A small brushed motor has to drive a nylon gear wheel at right angles, 20 to 1, and the wheel must never be able to turn the motor. You design the piece on the motor's shaft.

The shaft is 2.0 mm in diameter, knurled, and stands 9.5 mm out of the motor's face. A boss takes up the first 1.6 mm, and a housing wall stands 12.0 mm from the face. The wheel has 20 teeth of module 0.5 and is 2.4 mm wide; its centre lies 6.1 mm from the motor's face and 7.5 mm from the shaft's axis.

The motor runs at 11,500 rpm and stalls at 3.3 mN m. When a child twists the toy's wheel, the gear pushes along the shaft with up to 7.5 N, either way. The housing is greased and closed. Fitting is by hand press, without glue. Quantity: 400,000 a year.

Twenty to one on a 20-tooth wheel means a single-start worm. The wheel's pitch diameter is 10 mm, so 7.5 mm between axes leaves 5.0 mm for the worm's. Its lead angle is atan(0.5/5) = 5.7°, and it locks as long as friction stays above about 0.1. Greased acetal on nylon can fall below that, so as drawn the lock isn't sure. Before the mould is cut, a greased, run-in sample must hold 7.5 N × 5 mm = 37.5 mN m on the wheel while it is shaken. If the motor turns, the worm must be thicker: a pitch diameter of 7 mm gives 4.1° and locks above about 0.07. That takes 8.5 mm between axes where the brief has 7.5, so the wheel's centre must move 1 mm out in the housing, and the thicker worm must hold in the same test.

Acetal runs well against nylon. The worm is injection-moulded, parted along its axis, with a side core for the bore.

The bore is blind, 1.95 mm in diameter and 6.7 deep. The worm is pressed on until the shaft meets the floor, which sets its place without a gauge: from 2.8 to 10.5 mm off the motor's face, clear of boss and wall. The 0.05 mm interference holds it. Even if the pressure relaxes to 10 MPa, π × 2 × 6.4 × 10 × 0.15 gives about 60 N, against 7.5.

At the thread's root about 0.9 mm of wall remains.

The part in build123d (millimetres):

```python
"""Worm. One right-handed start; the groove crosses +x at z = 0. It is pressed on until the shaft meets the floor of its bore.
z = 0 is the end at the motor, where the bore opens, 2.8 off the motor's face; CAN_FACE and WORM_START count from the housing's middle."""

from math import pi, radians, tan
from build123d import *

LEAD_IN = 0.3
PRESSURE_ANGLE = 20
MOTOR_SHAFT_LENGTH = 9.5
CAN_FACE = 7.7
WORM_MODULE = 0.5
WORM_PITCH_DIAMETER = 5.0
WORM_LENGTH = 7.7
WORM_START = 10.5
WORM_LEAD, WORM_BORE, WORM_DEPTH = pi * WORM_MODULE, 1.95, CAN_FACE + MOTOR_SHAFT_LENGTH - WORM_START
BACKLASH = 0.15
DEDENDUM = 1.3
Z = Vector(0, 0, 1)
UP = (Align.CENTER, Align.CENTER, Align.MIN)


def lead_in(diameter, mouth, way, size=LEAD_IN):
    """The chamfer at the mouth of a hole that runs from there along z, up (1) or down (-1)."""
    with BuildPart() as part:
        with Locations(Plane((0, 0, mouth), z_dir=way * Z)):
            Cone(diameter / 2 + size, diameter / 2 - size, 2 * size, align=UP)
    return part.part


outer, root = WORM_PITCH_DIAMETER / 2 + WORM_MODULE, WORM_PITCH_DIAMETER / 2 - DEDENDUM * WORM_MODULE

def half(radius):
    return (WORM_LEAD + BACKLASH) / 4 + (radius - WORM_PITCH_DIAMETER / 2) * tan(radians(PRESSURE_ANGLE))

with BuildPart() as turn:
    with BuildSketch(Plane.XZ):
        Polygon((root, -half(root)), (outer + 0.1, -half(outer + 0.1)), (outer + 0.1, half(outer + 0.1)), (root, half(root)), align=None)
    sweep(path=Edge.make_helix(WORM_LEAD, WORM_LEAD, outer), is_frenet=True)
with BuildPart() as part:
    Cylinder(outer, WORM_LENGTH, rotation=(0, 0, 90), align=UP)
    for k in range(-1, 6):
        add(turn.part.moved(Pos(Z=k * WORM_LEAD)), mode=Mode.SUBTRACT)
    Cylinder(WORM_BORE / 2, WORM_DEPTH, align=UP, mode=Mode.SUBTRACT)
    add(lead_in(WORM_BORE, 0, 1), mode=Mode.SUBTRACT)

result = part.part
```
